This is the rear end of a robot's hollow roll shaft: it joins a roll reducer to a steel tube, 70 mm outside and 60 mm inside, that starts 39 mm ahead of the reducer's output face and must stay joined to it for life. The output is 112 mm across, with a centring recess 60 mm in diameter and 4 mm deep and eight M5 threads on a 100 mm circle; it passes up to 185 N m either way, while the shaft's far end has its own bearing. A fixed 30 mm guide tube for cables reaches 9 mm past the output face, and a 30 × 47 × 7 mm lip seal round it, from 3 mm behind that face to 4 mm ahead, must turn with the shaft. We need 400 a year.

A permanent joint to a steel tube means a weld, so the piece is S355, turned, with stock left on pilot and face. Those are ground once the shaft is welded, which removes the distortion.

A pilot 3 mm long centres it in the reducer's recess and ends 1 mm short of the floor, so the flange face seats. The flange is 112 mm across and 10 mm thick. Eight M5 at 7 kN hold 8 × 7,000 × 0.15 × 0.05 = 420 N m by friction, against 185.

Toward the tube, a 59.8 mm spigot reaches 20 mm into the bore; it lines the parts up and backs the weld. A 62 mm step, 2.5 mm long, holds the root gap open and melts into the first run. The 70 mm neck is bevelled at 30°, and the tube's end likewise, down to a 1 mm root face, so the tube's whole wall can be fused.

The seal has a 47 mm seat at the rear. Beyond it the bore is 44 mm, clear of the guide tube by 7 mm.

The model, in FreeCAD:

```python
"""Shaft flange. z runs along the roll axis toward the tube; the reducer's output face lies at z = 61."""

import math
import FreeCAD as App
import Part
from FreeCAD import Vector

PLAY = 0.04
LEAD_IN = 0.5
CLEAR = {3: 3.4, 4: 4.5, 5: 5.5, 6: 6.6, 8: 9, 10: 11, 12: 13.5, 16: 17.5}
SHAFT_D, SHAFT_WALL, SHAFT_X = 70, 5, (100, 1090)
WELD_GAP, WELD_LAND, WELD_ANGLE = 2.5, 1, 30  # the tube's butt welds: root gap, root face, bevel of each side


def polar(r, angle):
    return r * math.cos(math.radians(angle)), r * math.sin(math.radians(angle))


def circle_of(d, count, first=0):
    return [polar(d / 2, first + 360 * k / count) for k in range(count)]


def turned(corners):
    """The section (r, z) revolved about z."""
    points = [Vector(r, 0, z) for r, z in corners]
    face = Part.Face(Part.makePolygon(points + points[:1]))
    return face.revolve(Vector(0, 0, 0), Vector(0, 0, 1), 360)


R_OUT_SCREWS = circle_of(100, 8)
R_OUT_X = 61
GUIDE_SEAL = (30, 47, 7)  # it turns with the shaft on the guide tube, and shuts the grease room against the leads
SHAFT_BORE, SHAFT_SPIGOT, GUIDE_SEAL_X = SHAFT_D - 2 * SHAFT_WALL, 20, R_OUT_X - 3 + GUIDE_SEAL[2]
WELD_ROOT_D, WELD_X = SHAFT_BORE + 2 * WELD_LAND, (SHAFT_X[0] - WELD_GAP, SHAFT_X[1] + WELD_GAP)
deep = SHAFT_WALL - WELD_LAND - 0.4
END_BEVEL = (round(deep * math.tan(math.radians(WELD_ANGLE)), 1), deep)

start, end = R_OUT_X - 3, SHAFT_X[0] + SHAFT_SPIGOT
r_centring, r_flange, r_shaft = (60 - PLAY) / 2, 112 / 2, SHAFT_D / 2
r_root, r_spigot = WELD_ROOT_D / 2, (SHAFT_BORE - 0.2) / 2
r_seal, r_bore = GUIDE_SEAL[1] / 2, 44 / 2
c = LEAD_IN

# The outer and the inner outline (r, z). Every outside edge is chamfered, but for screw holes.
outer = [
    (r_centring - c, start), (r_centring, start + c),
    (r_centring, R_OUT_X),
    (r_flange - c, R_OUT_X), (r_flange, R_OUT_X + c),
    (r_flange, R_OUT_X + 10 - c), (r_flange - c, R_OUT_X + 10),
    (r_shaft, R_OUT_X + 10),
    (r_shaft, WELD_X[0] - END_BEVEL[0]), (r_shaft - END_BEVEL[1], WELD_X[0]),
    (r_root, WELD_X[0]),
    (r_root, SHAFT_X[0] - 0.2), (r_root - 0.2, SHAFT_X[0]),
    (r_spigot, SHAFT_X[0]),
    (r_spigot, end - c), (r_spigot - c, end),
]
inner = [
    (r_seal + c, start), (r_seal, start + c),
    (r_seal, GUIDE_SEAL_X),
    (r_bore + c, GUIDE_SEAL_X), (r_bore, GUIDE_SEAL_X + c),
    (r_bore, end - c), (r_bore + c, end),
]
blank = turned(outer + inner[::-1])
cuts = [Part.makeCylinder(CLEAR[5] / 2, 10, Vector(x, y, R_OUT_X)) for x, y in R_OUT_SCREWS]

result = blank.cut(cuts)
Part.show(result)
```
